The first gear of a small reduction drive sits on a motor shaft 2 mm in diameter that stands 9.5 mm out of the motor's face. From 5 to 8 mm out, the shaft has a knurl 2.2 mm across. The gear drives a nylon crown gear of 32 teeth, module 0.5, with a ratio of 3.2 to 1. The crown's teeth lie 5.6 to 6.7 mm from the motor's face; their tips are 2.2 mm and their roots 3.3 mm from the shaft's axis.

It turns at up to 9,600 rpm and carries up to 7.8 N mm when the motor stalls. It has to stay on the shaft without glue. Grease, dry rooms, 4,000 a year.

The ratio leaves ten teeth, and ten standard teeth of 20 degrees would be undercut. I shift the profile outward by 0.4 module, close to the 0.41 that avoids it. The full tip diameter would then be 6.4 mm, where a tooth is under 0.1 mm thick. Cutting it back to 6.2 mm leaves a land of 0.24 mm and clears the crown's roots by 0.2 mm.

It is moulded in acetal, which runs well against nylon. The bore is 1.98 mm, a light press on the plain shaft, and the knurl bites in to carry the torque. About 1.1 mm of wall remains under the teeth to take that press. A 0.3 mm chamfer at each end leads the shaft in.

At 5 mm long, the gear covers the whole knurl and the crown's teeth with room to spare, so its place on the shaft isn't critical.

The model, in CadQuery:

```python
"""Motor pinion. z = 0 is its end towards the motor, 4 mm out from the motor's face."""

import math
import cadquery as cq

MODULE, PRESSURE_ANGLE, BACKLASH = 0.5, 20, 0.06  # each flank is one arc
MOTOR_PINION = 10
MOTOR_SHIFT = 0.4
MOTOR_TIP_D = 6.2
PINION_L = 5
PINION_PRESS, LEAD_IN = 0.02, 0.3
ROTOR_SHAFT_D = 2


def teeth(count, shift=0.0, gap_first=False, tip_d=None):
    """An involute gear's outline, with a tooth (or a gap) on +x."""
    alpha, pitch = math.radians(PRESSURE_ANGLE), MODULE * count / 2
    base, root = pitch * math.cos(alpha), pitch - MODULE * (1.25 - shift)
    tip = tip_d / 2 if tip_d else pitch + MODULE * (1 + shift)
    thickness = MODULE * (math.pi / 2 + 2 * shift * math.tan(alpha)) - BACKLASH

    def flank(r, middle, side):
        roll = math.acos(min(1, base / r))
        angle = middle + side * (thickness / (2 * pitch) + math.tan(alpha) - alpha - math.tan(roll) + roll)
        return r * math.cos(angle), r * math.sin(angle)

    step, knee = 2 * math.pi / count, (root + tip) / 2
    outline = cq.Workplane("XY").moveTo(*flank(root, gap_first / 2 * step, -1))
    for k in range(count):
        middle = (k + gap_first / 2) * step
        outline = (
            outline.threePointArc(flank(knee, middle, -1), flank(tip, middle, -1))
            .lineTo(*flank(tip, middle, 1))
            .threePointArc(flank(knee, middle, 1), flank(root, middle, 1))
            .lineTo(*flank(root, middle + step, -1))
        )
    return outline.close()


pinion = (
    teeth(MOTOR_PINION, MOTOR_SHIFT, tip_d=MOTOR_TIP_D)
    .extrude(PINION_L)
    .faces(">Z")
    .workplane(origin=(0, 0, PINION_L))
    .hole(ROTOR_SHAFT_D - PINION_PRESS)
    .edges("%CIRCLE")
    .filter(lambda e: e.IsClosed())
    .chamfer(LEAD_IN)
)

result = pinion
```
